In a hack squat the user stands with his shoulders under two pads and steadies himself by a grip beside each one. Design the bar that carries the grip.

It is welded to the outer side face of a 50 mm square steel post, and the datum is the weld's centre on that face. The shoulder pad on the post reaches 30 mm past the face, and knuckles need 60 mm beyond it. The grip runs upward, tilted 19° from the post toward the upper end of the machine. It is a rubber sleeve, 210 mm long, 29 mm outside and 24.2 mm in the bore, stretched on. A 25 mm long push-on cap for a 25 mm end closes it.

Some users will hang on the bar: allow 700 N at the grip's middle, in any direction. Sweat and damp air are normal. Two per machine make 3,000 a year.

The bar is a single bent tube, Ø25 × 2.5 mm to suit the grip and cap. It runs 45 mm straight out from the post and turns 90° on a 65 mm radius. The grip's axis therefore lies 110 mm from the face, and 110 − 30 − 14.5 = 65 mm stays free for the knuckles. The 236 mm straight after the bend holds grip and cap.

The grip's middle lies 110 mm out and 174 mm up from the root, so 206 mm away in a straight line. The worst pull lies in the plane of the bend, square to that line: 700 × 206 / 906 mm³ = 159 MPa. S355 yields at more than twice that, which is useful beside a weld.

The root is cut square, since it meets a flat face. The 19° tilt comes from how the bar is turned in the welding jig, so left and right use the same piece.

The part in CadQuery (millimetres):

```python
"""Shoulder handle."""

import cadquery as cq

PIPE, PIPE_WALL = 25, 2.5  # outside diameter and wall of the tube
SHOULDER_HANDLE = dict(feeds=(45, 236), radius=65)


def route(feeds, radius):
    """A centre line that starts along x and bends a quarter turn toward y."""
    return (
        cq.Workplane("XY")
        .lineTo(feeds[0], 0)
        .tangentArcPoint((radius, radius), relative=True)
        .line(0, feeds[1])
    )


path = route(**SHOULDER_HANDLE)

result = (
    cq.Workplane("YZ")
    .circle(PIPE / 2)
    .circle(PIPE / 2 - PIPE_WALL)
    .sweep(path)
)
```
